Six steel weights, Ø36 × 12 mm, trim an underwater vehicle from inside each of its two flooded tubes of 38.1 mm bore, strung on an M6 rod, and this part keeps them at their places along it. Eight in each tube share up to 570 mm of rod, they must change places freely with the weights, add no weight in water at 305 m (3.1 MPa), and slide in and out by hand; 640 are needed a year.

Most solid plastics would add weight in water, so I use rigid closed-cell PVC foam, of a grade that stands 3.1 MPa without crushing. It comes as sheet and block, not as rod: saw bars 40 mm square, cut them to length, drill, and turn them to diameter on a mandrel through the bore.

The diameter is 36 mm, the same as the weights', so the string slides as one piece with 1 mm of room all round. The bore is 6.6 mm, loose on the M6 thread. Each spacer is 68 mm long, so eight take 544 mm and leave some thread free behind the nut.

All are alike, so the crew can string weights and spacers in any order and move a weight forward or aft to level the vehicle. Each displaces 984 mm² × 68 mm, or 67 cm³.

CAD program (CadQuery, mm):

```python
"""Skid spacer."""

import cadquery as cq

SLUG_R = 18
SPACER_L = 68
SLUG_BORE = 6.6

result = cq.Workplane("XY").circle(SLUG_R).circle(SLUG_BORE / 2).extrude(SPACER_L)
```
